Background: a cart is lifted on castors that hang from swinging cranks. This plain crank links a cross shaft to a castor beam.

- The shaft's end is a square of 21.9 mm, 19.5 mm long, its corners turned off at 29.95 mm diameter. A 40 mm cap clamps the crank against the shoulder behind the square.
- With the castors up, the square's sides stand level and upright, and the beam's pin is 110 mm behind the shaft's centre and 64 mm below it. The pin is 19.95 mm thick and must turn freely.
- From there the crank swings down by 48 degrees.
- Between the shim on the shaft and the beam's boss there are 21 mm.
- In the worst case the crank passes 520 N m.
- Splashes and damp air.
- 600 a year, used on either side of the cart.

A flat plate does this job and fits either side, so there is only one version to stock. I cut it by laser from 20 mm S355. That is just thicker than the square is long, so the cap clamps the plate, and it leaves half a millimetre of play on each side. Rolled plate can come 0.6 mm thin, and then the cap would meet the shaft first, so I use only plate that measures 19.7 to 20.2 mm.

The outline is two rounds joined by tangents: 30 mm radius at the shaft and 22 mm at the pin. The weakest section runs through the square hole. There 520 N m gives about 47 MPa.

The hole is a plain 22 mm square. The shaft has only 0.1 mm of play in it, and a laser doesn't cut 20 mm plate that true. So the laser leaves the hole 1 mm small, and a broach brings it to 22 mm, +0.05/0. The shaft's corners are turned off, so they keep about half a millimetre from the hole's corners, and a small radius there does no harm. The pin's hole is finished to 20 mm after cutting, because a laser-cut wall is too rough for a turning pin. Both holes are plugged before painting, since a coat of paint would use up their play, and greased at assembly against rust. Paint covers the rest.

The part in OpenSCAD (millimetres):

```openscad
// Crank, drawn lying flat with the castors up: x runs forward, y up and z across the cart. The origin is the shaft's centre, on one face of the plate.

$fn = 96;

ROCKER_SQUARE = 22;
CRANK_T = 20;
CRANK_PIN = [-110, -64];
LINK_PIN_D = 20;

eps = 0.01;

// Two circles and the web between their tangents.
module link(a, ra, b, rb) {
    hull() {
        translate(a) circle(r = ra);
        translate(b) circle(r = rb);
    }
}

module crank() {
    difference() {
        linear_extrude(height = CRANK_T)
            link([0, 0], 30, CRANK_PIN, 22);

        translate([CRANK_PIN[0], CRANK_PIN[1], -eps])
            cylinder(d = LINK_PIN_D, h = CRANK_T + 2 * eps);

        translate([-ROCKER_SQUARE / 2, -ROCKER_SQUARE / 2, -eps])
            cube([ROCKER_SQUARE, ROCKER_SQUARE, CRANK_T + 2 * eps]);
    }
}

crank();
```
